Lower shell of a toy robot's head. It joins head to neck and closes round face and ears.

Datum: middle of the head at the seam; x sideways, y rearward, z up, mm.

- Top shell: four bosses, 4.1 across, ending at z 9.5, at x ±20.5, y −6.5 and 7.5. Screws 2 x 6 from below, heads hidden.
- Neck: collar 22 across, top at z −20. Two bosses, 4.1 across and 1 high, at y ±4.9; screws from inside. A plug 7.5 x 3.5 must pass between them.
- Face plate: round-ended, radius 18.05 about centres 36 apart. Its flange, radius 18.7, lies from y −16.45 to −15.25 and must be trapped.
- Ear cups: 23.4 across, from x ±26 outward, with 2.6 holes below at x ±28.3.
- Head within 85 wide and 45 deep, rounded.
- Leaning hand: 100 N down into the neck.
- 100,000 a year.

The shell has to trap face and ears as the head closes, so they need no screws of their own. It's moulded in green ABS with a 1.3 mm wall, about 76 mm wide and 41 deep.

The top shell's bosses end above the seam, so four screw towers rise to meet them. Each has a socket 1 mm deep that centres its boss, and a deep well that hides the screw's head.

A ledge at the front lies before the face's flange, and ribs stand 0.15 mm behind it. A 2.4 mm peg at each side enters the ear's hole and keys it.

The load goes into the neck, so the floor there is 2.5 mm thick instead of 1.3. It has sockets for the neck's bosses and a slot of 10.5 x 4.4 mm, chamfered inside, through which the plug passes.

The part in CadQuery (millimetres):

```python
"""Head bottom."""

import math
import cadquery as cq

RIB = 1.1
DRAFT = 0.6
PLAY = 0.1
CLEAR = 2.3
BOSS = 4.1
WELL = 4.3
WELL_FLOOR = 1.3
LEAD_IN = 0.4
TORSO_TOP = 67.5
NECK_D = 16
COLLAR_D = 22
COLLAR_T = 2.4
NECK_SCREW_Y = 4.9
HEAD_Z, HEAD_SPAN, HEAD_WALL = 90, 36, 1.3
HEAD_ROWS = [(-24.5, 18.9, 18.9), (-16, 20.2, 20), (-4, 19.3, 19.6), (7, 17.6, 18), (13.5, 15.2, 14.8), (18.5, 11, 9.5)]  # y, side, bottom
HEAD_FRONT, HEAD_BACK, HEAD_LEDGE, HEAD_SEAT, HEAD_JOINT = -23.6, 17, -16.7, -17.2, 9.5
HEAD_SCREWS = [(s * 20.5, y) for s in (1, -1) for y in (-6.5, 7.5)]
NECK_SLOT = (10.5, 4.4)  # lets the head lead's plug through
FACE_R = 18.05
EAR_D = 23.4
EAR_IN = 26
EAR_PEG_X = 28.3
SIDES = (1, -1)


def lean(length, angle=DRAFT):
    return abs(length) * math.tan(math.radians(angle))


def cone(at, start, d_start, end, d_end):
    solid = cq.Solid.makeCone(d_start / 2, d_end / 2, abs(end - start), cq.Vector(at[0], at[1], start), cq.Vector(0, 0, end - start))
    return cq.Workplane(obj=solid)


def post(at, d, tip, root):
    """A boss or core pin of diameter d at its tip, drafted toward its root."""
    return cone(at, tip, d, root, d + 2 * lean(root - tip))


def screw_well(at, joint, outside):
    """The room for a screw's head and driver, its clearance hole, and the socket that takes the mating boss."""
    floor = joint - WELL_FLOOR
    socket = (BOSS + 0.25) / 2
    return (
        cq.Workplane("XZ")
        .polyline([
            (0, outside),
            (WELL / 2 + lean(floor - outside), outside),
            (WELL / 2, floor),
            (CLEAR / 2, floor),
            (CLEAR / 2, joint),
            (socket, joint),
            (socket, joint + 1 - LEAD_IN),
            (socket + LEAD_IN, joint + 1),
            (0, joint + 1),
        ])
        .close()
        .revolve(360, (0, 0), (0, 1))
        .translate((at[0], at[1], 0))
    )


NECK_TOP = TORSO_TOP + PLAY + COLLAR_T - HEAD_Z
NECK_SCREWS = [(0, s * NECK_SCREW_Y) for s in SIDES]


def head_section(y, side, high, past):
    """Half of the head's outline; past carries it across the seam."""
    half = HEAD_SPAN / 2
    line = (
        cq.Workplane("XZ", origin=(0, y, 0))
        .moveTo(-half - side, 0)
        .ellipseArc(side, high, 180, 270)
        .lineTo(half, -high)
        .ellipseArc(side, high, 270, 360)
    )
    if past:
        line = line.lineTo(half + side, past).lineTo(-half - side, past)
    return line.close().val()


def head_skin(inset=0.0):
    """The bottom half."""
    sections = []
    for k, (y, side, bottom) in enumerate(HEAD_ROWS):
        before, after = HEAD_ROWS[max(k - 1, 0)], HEAD_ROWS[min(k + 1, len(HEAD_ROWS) - 1)]
        wall = [inset * math.hypot(1, (after[i] - before[i]) / (after[0] - before[0])) for i in (1, 2)]
        sections.append(head_section(y, side - wall[0], bottom - wall[1], 3 if inset else 0))
    front = HEAD_LEDGE - HEAD_WALL + inset if inset else HEAD_FRONT
    back = HEAD_BACK - inset
    ends = (
        cq.Workplane("YZ")
        .polyline([(front - lean(5), 5), (back + lean(5, 2), 5), (back - lean(25, 2), -25), (front + lean(25), -25)])
        .close()
        .extrude(45, both=True)
    )
    return cq.Workplane(obj=cq.Solid.makeLoft(sections)).intersect(ends)


def head_notches():
    """The openings for face and ears; at each side the rim stands back, and a V groove follows the seam."""
    half = HEAD_SPAN / 2
    face = (
        cq.Workplane("XZ", origin=(0, HEAD_FRONT - 2, 0))
        .slot2D(HEAD_SPAN + 2 * (FACE_R + PLAY), 2 * (FACE_R + PLAY))
        .extrude(HEAD_FRONT - HEAD_LEDGE - 3)
    )
    ear = cq.Workplane("YZ", origin=(EAR_IN, 0, 0)).circle(EAR_D / 2 + 0.15).extrude(45 - EAR_IN)
    rim = (
        cq.Workplane("YZ", origin=(half + 8, 0, 0))
        .polyline([(HEAD_FRONT - 1, -11.5), (HEAD_FRONT + 2, -9), (HEAD_FRONT + 2.2, 0), (HEAD_FRONT + 2, 9), (HEAD_FRONT - 1, 11.5)])
        .close()
        .extrude(45 - half - 8)
    )
    groove = (
        cq.Workplane("XZ", origin=(0, HEAD_FRONT, 0))
        .polyline([(half + 19.3, 0), (half + 21.3, 2), (half + 21.3, -2)])
        .close()
        .extrude(HEAD_FRONT + EAR_D / 2 - 2)
    )
    notches = [face]
    for notch in (ear, rim, groove):
        notches += [notch, notch.mirror("YZ")]
    return notches


def make_head_bottom():
    shell = head_skin().cut(head_skin(HEAD_WALL))
    for notch in head_notches():
        shell = shell.cut(notch)

    middle = head_skin(HEAD_WALL / 2)
    for s in SIDES:
        # Pegs that key the ears and stops behind the face
        peg = post((s * EAR_PEG_X, 0), 2.4, -(EAR_D / 2 - 1.8), -21)
        stop = cq.Workplane("XY", origin=(s * 11, HEAD_LEDGE + 2.2, -21)).rect(6, 1.2).extrude(5, taper=DRAFT)
        shell = shell.union(peg.intersect(middle)).union(stop.intersect(middle))

    room = middle.union(cq.Workplane("XY").box(60, 24, 22).translate((0, 0, 9)))
    for at in HEAD_SCREWS:
        tower = post(at, WELL + 2 * RIB, HEAD_JOINT + 1, -21)
        shell = shell.union(tower.intersect(room)).cut(screw_well(at, HEAD_JOINT, -21))

    shell = shell.union(cone((0, 0), NECK_TOP, NECK_D, HEAD_SEAT + 0.8, NECK_D - 0.2))  # the neck's seat
    neck = cq.Workplane("XY", origin=(0, 0, NECK_TOP))
    seat = cq.Workplane("XY", origin=(0, 0, HEAD_SEAT - 0.3))
    shell = shell.cut(neck.circle((COLLAR_D + 0.5) / 2).extrude(-2))
    shell = shell.cut(seat.circle((NECK_D - 2.2) / 2).extrude(2.3))

    for at in NECK_SCREWS:
        screw = cq.Workplane("XY", origin=(at[0], at[1], NECK_TOP))
        shell = shell.cut(screw.circle((BOSS + 0.2) / 2).extrude(1))
        screw = cq.Workplane("XY", origin=(at[0], at[1], NECK_TOP))
        shell = shell.cut(screw.circle(CLEAR / 2).extrude(HEAD_SEAT - NECK_TOP))

    length, width = NECK_SLOT
    plug = cq.Workplane("XY", origin=(0, 0, NECK_TOP)).slot2D(length, width).extrude(HEAD_SEAT - NECK_TOP)
    mouth = (
        cq.Workplane(cq.Plane((0, 0, HEAD_SEAT - 0.3), (1, 0, 0), (0, 0, -1)))
        .slot2D(length + 2 * LEAD_IN, width + 2 * LEAD_IN)
        .extrude(LEAD_IN, taper=45)
    )
    return shell.cut(plug).cut(mouth)


result = make_head_bottom()
```
